- Purpose: keep arc gas and hot metal in a breaker pole's arc chamber away from the spring mechanism beside it, while the contact arm still moves through.
- Datum: underside of the case, middle of the pole; y toward the arc, z up.
- Chamber: 18 mm wide at z 58, narrowing to 17.1 at its floor, z 4, with 2 mm floor radii. The cover's wall closes it at z 58 from y 31 to 35. Nearer the mechanism the cover is hollow, over 14.4 of the width in the outer poles and over all of it in the middle one.
- Room in depth: from a wall to the arc plates' holders at y 31.7, which reach down to z 12. The wall is drafted: it is at y 30 at z 58, and at y 30.4 at z 12. The wall has an opening 12.4 wide.
- A live copper strap, 10 wide, passes below in a loop: its upper leg lies from z 12 to 14, its lower one from z 4 to 6. From y 32 on, an insulating block 16.5 wide fills the space between them.
- The arm, 3 thick, sweeps z 18 to 41.5 here.
- Short blasts of gas, pushing toward the wall; no current may track across.
- 12,000 a year. It should drop in from above without fasteners.

With 1.7 mm of depth at the top and only 1.3 at the holders' feet, this is a flat sheet, 1 mm thick. Vulcanised fibre insulates, and under an arc it gives off gas rather than melting. A steel-rule die cuts the whole outline in one stroke.

The sheet is 16.4 wide, so it clears the drafted chamber yet overlaps the 12.4 opening by 2 on each side. Gas presses it against those shoulders, so it needs no fastening against the blast. It runs from z 4.7 to 57.8, and in the outer poles the cover shuts it in. In the middle pole it doesn't: against the shoulders the sheet's top lies at y 30 to 31, and the cover's wall starts only at y 31, so the cover can't keep the sheet from creeping up. There, once the sheet is in, a 3 mm dab of silicone adhesive on each of its rounded top corners bonds it to the shoulder behind. The dabs are wiped level with z 58 before the cover goes on, so that it still closes.

An 11 wide cutout lets it stand astride the strap, resting on it at z 14. Between the strap's legs the block behind the sheet closes the cutout. Its feet have corners of 1.3 and stop above the floor, clear of the floor's radii. Above the strap the slot narrows to 5.4, which leaves 1.2 beside the arm. It ends at z 43.5, 2 above the open arm, and the sheet stays closed over that.

The model, in FreeCAD:

```python
"""Arc barrier. Stands astride the contact arm before the arc plates, and keeps their gas from the mechanism.
Its face toward the wall is drawn at y = 0; in the breaker that face stands at y 30.6.
In the middle pole a dab of silicone adhesive on each top corner keeps it from creeping up."""

import FreeCAD as App
import Part
from FreeCAD import Vector

ROOT_FILLET = 0.7
PIN_PLAY = 0.1
CASE_SPLIT = 58
CASE_FLOOR = 4
CASE_FILLET = CASE_FLOOR / 2
STRAP_W = 10
STRAP_T = 2
STRAP_Z = 12
BAFFLE_W = 16.4
ARC_BARRIER_T = 1
ARC_BARRIER_SLOT = (5.4, 43.5)


def band(width, v0, v1, radius):
    """A plate from z = v0 to v1, centred on x = 0, with its corners rounded."""
    plate = Part.makeBox(width, ARC_BARRIER_T, v1 - v0, Vector(-width / 2, 0, v0))
    corners = [e for e in plate.Edges if e.BoundBox.YLength > ARC_BARRIER_T / 2]
    return plate.makeFillet(radius, corners)


def astride_strap():
    """A fibre wall across the arc chamber; it rests on the line strap, with its feet clear of the floor's fillets."""
    wall = band(BAFFLE_W, CASE_FLOOR + ROOT_FILLET, CASE_SPLIT - 2 * PIN_PLAY, CASE_FILLET - ROOT_FILLET)
    return wall.cut(band(STRAP_W + 1, 0, STRAP_Z + STRAP_T, 0.5))


barrier = astride_strap().cut(band(ARC_BARRIER_SLOT[0], 0, ARC_BARRIER_SLOT[1], 0.8))

result = barrier
Part.show(result)
```
